We need the first gear of a toy's wheel drive, 200,000 a year. It sits on a small brushed motor that runs at 7,000 rpm both ways, gives 0.8 mN m in normal use and 2.1 mN m when the wheel is held.

Measure from the motor's front face. The shaft is 2.00 mm across, knurled, and ends at 9.4. The motor's nose ends at 1.6, and the gear case's lid begins at 10.2.

It drives a 30-tooth wheel of module 0.5 and 20° pressure angle, with a profile shift of −0.4, 15.5 mm across the tips and 13.4 across the roots. That wheel's teeth lie from 3.1 to 5.9, its axis is 9.5 mm away, and it must turn at about 1,870 rpm. The case is closed and greased.

7,000 to 1,870 rpm is 3.75:1, so the 30-tooth wheel wants 8 teeth. The 9.5 mm centre distance agrees: 38 teeth × 0.5/2.

So few teeth are thin at the root. A profile shift of +0.4 thickens them and cancels the wheel's −0.4. Tips are 5.3 mm across and roots 3.2, which leaves 0.15 mm of tip clearance on both gears.

I mould it in acetal, which runs quietly in grease and takes a press fit. The bore is 1.96 mm, 0.04 under the shaft, with 0.62 mm of wall below the tooth roots. A held wheel puts 2.1/2 = 1.05 N on a tooth, which is little for 2.8 mm of contact.

The teeth run from 2.6 to 6.5 mm, past both ends of the wheel's, so a small error in pressing costs no contact width. They have no draft, so the contact stays even along them.

CAD program (CadQuery, mm):

```python
"""Motor pinion. The motor's front face lies at z = 49, and its shaft points to +z."""

from math import acos, cos, degrees, pi, radians, sin, tan
import cadquery as cq

MODULE, SHIFT, ADDENDUM, BACKLASH, PRESSURE = 0.5, 0.4, 0.9, 0.1, 20
STAGES = [(8, 30), (10, 36), (10, 37)]
SHAFT_PRESS = 1.96
GEAR_IN = 52.1
GEAR_FACE = 2.8


def polar(r, angle):
    return r * cos(radians(angle)), r * sin(radians(angle))


def gear_outline(plane, teeth, shift, turn=0):
    """Involute teeth, each flank one arc; a tooth stands on +y unless turned by so many pitches."""
    pitch_r, alpha = MODULE * teeth / 2, radians(PRESSURE)
    base, tip, root = pitch_r * cos(alpha), pitch_r + MODULE * (ADDENDUM + shift), pitch_r - MODULE * (1.2 - shift)
    involute = lambda a: tan(a) - a
    thick = MODULE * (pi / 2 + 2 * shift * tan(alpha)) - BACKLASH / 2
    half = lambda r: degrees(thick / (2 * pitch_r) + involute(alpha) - involute(acos(min(base / r, 1))))
    mid = base + 0.45 * (tip - base)
    outline = plane
    for k in range(teeth):
        a = 90 + 360 * (k + turn) / teeth
        foot = polar(root, a - half(base))
        outline = outline.lineTo(*foot) if k else outline.moveTo(*foot)
        outline = (
            outline.lineTo(*polar(base, a - half(base)))
            .threePointArc(polar(mid, a - half(mid)), polar(tip, a - half(tip)))
            .lineTo(*polar(tip, a + half(tip)))
            .threePointArc(polar(mid, a + half(mid)), polar(base, a + half(base)))
            .lineTo(*polar(root, a + half(base)))
        )
    return outline.close()


top = GEAR_IN + GEAR_FACE + 0.6
foot = GEAR_IN - 0.5
result = (
    gear_outline(cq.Workplane("XY", origin=(0, 0, foot)), STAGES[0][0], SHIFT, 0.5)
    .moveTo(0, 0)
    .circle(SHAFT_PRESS / 2)
    .extrude(top - foot)
)
```
